This is the fixed core of a spraying drone's outrunner motor, between arm and rotor. Heights are from its foot.

- Foot: four M4 screws from below on a 72 mm circle, at 60, 120, 240 and 300°.
- Stator: 72 mm bore, 32 to 52 mm up, bonded on; its coils hang 4 mm lower, outside radius 42.
- Two bearings 15 x 32 x 9, undersides at 7 and 43 mm. A wave washer, 1.5 mm when fitted, lies under the upper outer ring.
- The rotor's ring, 120 mm across, turns from 29 mm up.
- Three 5 mm leads rise to the coils at radius 47 to 49, about the 180° direction.
- Loads: 330 N of lift, through the lower bearing; 19 N m on the stator.
- Cooling air must reach the middle, and rinse water must run out.
- 1,600 a year.

Both bearing seats and the stator's seat must share one axis, so this is a turned part, in 6061-T6, which also carries heat from the stator to the foot.

The lower bearing enters from below and meets a shoulder 16 mm up. Lift presses it against that shoulder, so no adhesive carries the 330 N. The upper seat is open at the top, and its shoulder at 41.5 mm supports the wave washer. Seats are 32.02 mm, the bore between them 28 mm.

Outside, an 82 mm neck flares to 118 mm and stops at 26 mm, 3 mm under the turning ring.

Six air ways between radius 20 and 33 run up through the post, leaving 4 mm round the bearings and 3 mm under the stator. Notches 14 x 8 mm in the foot feed them and let water out. Six windows in the flare save weight, and one lets the leads up. The M4 threads, 10 mm deep, stand in line with the solid spokes.

The model, in FreeCAD:

```python
"""Motor base. Its foot is at z = 38, as z counts from the arm's axis; take 38 off for heights from the foot."""

import math
import FreeCAD as App
import Part
from FreeCAD import Vector

PITCH = {2.5: 0.45, 3: 0.5, 4: 0.7, 5: 0.8, 6: 1, 8: 1.25}
MOUNT_TOP = 38
MOTOR_BOLT_R = 36
MOTOR_BOLT_ANGLES = (60, 120, 240, 300)
MOTOR_D, BASE_NECK, BASE_CONE, BASE_TOP = 120, 82, (50, 60), 64
STATOR_BORE = 72
STATOR_Z = (70, 90)
BEARING, BEARING_Z, BEARING_STEP, BEARING_SEAT = (15, 32, 9), (45, 81), 28, 32.02  # 6002 on a k5 shaft in H7 seats
WAVE_H = 1.5
BASE_WAYS, BASE_INLET = (20, 33), (14, 8)  # air ways through the post; width and height of their inlets and drains in the foot

Z = Vector(0, 0, 1)


def polar(r, degrees):
    return (r * math.cos(math.radians(degrees)), r * math.sin(math.radians(degrees)))


def turned(profile):
    """A profile of (radius, z) revolved about z."""
    points = [Vector(r, 0, z) for r, z in profile]
    return Part.Face(Part.makePolygon(points + points[:1])).revolve(Vector(0, 0, 0), Z, 360)


def level(spots, z):
    return [Vector(x, y, z) for x, y in spots]


def rods(d, starts, way, length):
    """Cylinders from each start along a direction."""
    return [Part.makeCylinder(d / 2, length, p, way) for p in starts]


def tapped(size, starts, way, depth):
    """Blind threads, with the tap drill's run-out under them."""
    return rods(size, starts, way, depth) + rods(round(size - PITCH[size], 2), starts, way, depth + 2 * PITCH[size])


MOTOR_BOLTS = [polar(MOTOR_BOLT_R, a) for a in MOTOR_BOLT_ANGLES]


def sector(r0, r1, a0, a1, corner, z0, z1):
    """A window between two radii and two angles, with round corners."""
    middle = (a0 + a1) / 2
    i0, i1, i2 = level([polar(r0, a) for a in (a0, middle, a1)], z0)
    o0, o1, o2 = level([polar(r1, a) for a in (a0, middle, a1)], z0)
    wire = Part.Wire([
        Part.Arc(i0, i1, i2).toShape(),
        Part.LineSegment(i2, o2).toShape(),
        Part.Arc(o2, o1, o0).toShape(),
        Part.LineSegment(o0, i0).toShape(),
    ])
    window = Part.Face(wire).extrude(Vector(0, 0, z1 - z0))
    corners = [e for e in window.Edges if e.BoundBox.ZLength > (z1 - z0) / 2]
    return window.makeFillet(corner, corners)


BASE_PROFILE = [(BASE_NECK / 2, MOUNT_TOP), (BASE_NECK / 2, BASE_CONE[0]), (MOTOR_D / 2 - 1, BASE_CONE[1]), (MOTOR_D / 2 - 1, BASE_TOP), (STATOR_BORE / 2 + 2, BASE_TOP),
                (STATOR_BORE / 2 + 2, STATOR_Z[0]), (STATOR_BORE / 2 - 0.02, STATOR_Z[0]), (STATOR_BORE / 2 - 0.02, STATOR_Z[1] - 1), (STATOR_BORE / 2 - 1, STATOR_Z[1])]
BASE_SHOULDERS = (BEARING_Z[0] + BEARING[2], BEARING_Z[1] - WAVE_H)

seat, step, (low, high) = BEARING_SEAT / 2, BEARING_STEP / 2, BASE_SHOULDERS
base = turned([*BASE_PROFILE, (seat + 0.5, STATOR_Z[1]), (seat, STATOR_Z[1] - 0.5), (seat, high), (step, high), (step, low), (seat, low), (seat, MOUNT_TOP + 0.5), (seat + 0.5, MOUNT_TOP)])

for a in range(0, 360, 60):
    base = base.cut(sector(*BASE_WAYS, a + 7, a + 53, 5.5, MOUNT_TOP, STATOR_Z[1]))
    base = base.cut(sector(BASE_NECK / 2 + 1, MOTOR_D / 2 - 5, a - 24, a + 24, 5.5, MOUNT_TOP, BASE_TOP))

width, height = BASE_INLET
inlet = Part.makeBox(18, width, height, Vector(BASE_NECK / 2 - 3 - 18 / 2, -width / 2, MOUNT_TOP))
for a in range(30, 390, 60):
    base = base.cut(inlet.rotated(Vector(0, 0, 0), Z, a))

for hole in tapped(4, level(MOTOR_BOLTS, MOUNT_TOP), Z, 10):
    base = base.cut(hole)

result = base.removeSplitter()
Part.show(result)
```
